- Main body of the weight that regulates a pressure cooker. It rests on the vent through a needle, lifts at about 80 kPa and lets steam out.
- Vent seat: 3 mm. Needle, knob, cap and small parts weigh about 10 g together.
- Datum: the weight's underside, measuring up. Vent pipe, on the same axis:
  - 14 mm hexagon up to 1.2 mm;
  - 6 mm neck, then an 8.9 mm bead;
  - top at 12.2 mm.
- Needle: 5 mm shank, top at 18.5 mm.
- Retainer: a sprung triangle of 0.5 mm wire, 15.3 mm over its corners, centred at 6.15 mm. It snaps in from below and must stay when the weight is pulled off.
- Knob: 18.4 mm bore, 22.5 mm foot, resting at 9 mm. Its cap has an M4 thread, from about 23 to 29 mm.
- It lifts 3 mm and can be rocked by hand. Escaping steam must not build up pressure inside.
- 200,000 a year; salty steam.

To lift at 79 kPa, the regulator must weigh 0.079 × 7.07 mm² = 0.56 N, or about 57 g. Less 10 g for the other pieces, this body needs about 47 g.

Stainless 304 packs that into a disc 31 mm across and 9 mm high, with an 18 mm boss for the knob and an M4 stud on top. Most of the mass sits low round the pipe, so the weight hangs steadily on its needle.

Steam trapped inside would hold the weight up after it should reseat. Six 3.5 mm flutes along the 9.4 mm bore therefore give it a way down past the bead. With the gap round the bead, that is more than six times the seat's area. A 21 mm recess clears the pipe's hexagon while the weight rocks.

The retainer's corners sit in a 16 mm groove, behind a 14.2 mm lip, 0.55 mm deep at each corner. The body is turned from bar at both ends, and the flutes are drilled in a jig.

The model, in FreeCAD:

```python
"""Weight."""

from math import radians, tan

import FreeCAD as App
import Part
from FreeCAD import Vector

BOSS_Z = 175
WASHER_SQUEEZED = 1.2
VENT_Z = BOSS_Z + WASHER_SQUEEZED
SEAT_D = 3
PIPE_H = 13
STUD_D = 4
STUD_L = 7.5
RELIEF_D = 3.1
RELIEF_W = 1.3
WEIGHT_Z = BOSS_Z + 2
WEIGHT_D = 31
WEIGHT_H = 9
WEIGHT_BOSS_D, WEIGHT_BOSS_H, WEIGHT_BORE, WEIGHT_ROOF = 18, 22, 9.4, 14.7
RECESS_D, RECESS_H = 21, 3
RING_GROOVE, RING_LIP_D = (16, 5.9, 0.7), 14.2  # diameter, height and width of its groove, and the lip that its corners and ends snap behind
EXHAUSTS, EXHAUST_D, EXHAUST_R = 6, 3.5, 5.2  # flutes along the bore, nearly seven times the seat's area
NEEDLE_D = 5
NEEDLE_L = 8
NEEDLE_TIP = 1
NEEDLE_Z = VENT_Z + PIPE_H - (SEAT_D - NEEDLE_TIP) / 2 / tan(radians(30))
KNOB_FOOT_D = 22.5


def turned(profile):
    """A round piece from the corners (r, z) of its outside, bottom to top."""
    corners = [(0, profile[0][1]), *[c for c in profile if c[0]], (0, profile[-1][1])]
    wire = Part.makePolygon([Vector(0, r, z) for r, z in corners + corners[:1]])
    return Part.Face(wire).revolve(Vector(0, 0, 0), Vector(0, 0, 1), 360)


def point(d, angle=140):
    """The height of a drill's point."""
    return d / 2 / tan(radians(angle / 2))


def drilled(d, depth, angle=140):
    """What a drill takes, from z = 0 upward."""
    return turned([(d / 2, 0), (d / 2, depth), (0, depth + point(d, angle))])


WEIGHT_PROFILE = [
    (WEIGHT_D / 2 - 1.5, 0),
    (WEIGHT_D / 2, 1.2),
    (WEIGHT_D / 2, 4.2),
    (KNOB_FOOT_D / 2, WEIGHT_H),
    (WEIGHT_BOSS_D / 2, WEIGHT_H),
    (WEIGHT_BOSS_D / 2, 17.5),
    (4, 20.5),
    (4, WEIGHT_BOSS_H),
    (RELIEF_D / 2, WEIGHT_BOSS_H),
    (RELIEF_D / 2, WEIGHT_BOSS_H + RELIEF_W),
    (STUD_D / 2, WEIGHT_BOSS_H + RELIEF_W),
    (STUD_D / 2, WEIGHT_BOSS_H + STUD_L - 0.5),
    (STUD_D / 2 - 0.5, WEIGHT_BOSS_H + STUD_L),
]
NEEDLE_TOP = NEEDLE_Z + NEEDLE_L - WEIGHT_Z

weight = turned(WEIGHT_PROFILE)
for d, z, width in (
    (RECESS_D, 0, RECESS_H),
    (RING_LIP_D, 0, sum(RING_GROOVE[1:])),
    (WEIGHT_BORE, 0, WEIGHT_ROOF),
    RING_GROOVE,
):
    weight = weight.cut(turned([(d / 2, z), (d / 2, z + width)]))
weight = weight.cut(drilled(NEEDLE_D, NEEDLE_TOP))

flute = drilled(EXHAUST_D, WEIGHT_ROOF, 118).translated(Vector(0, -EXHAUST_R, 0))
for i in range(EXHAUSTS):
    weight = weight.cut(flute.rotated(Vector(0, 0, 0), Vector(0, 0, 1), i * 360 / EXHAUSTS))

result = weight.removeSplitter()
Part.show(result)
```
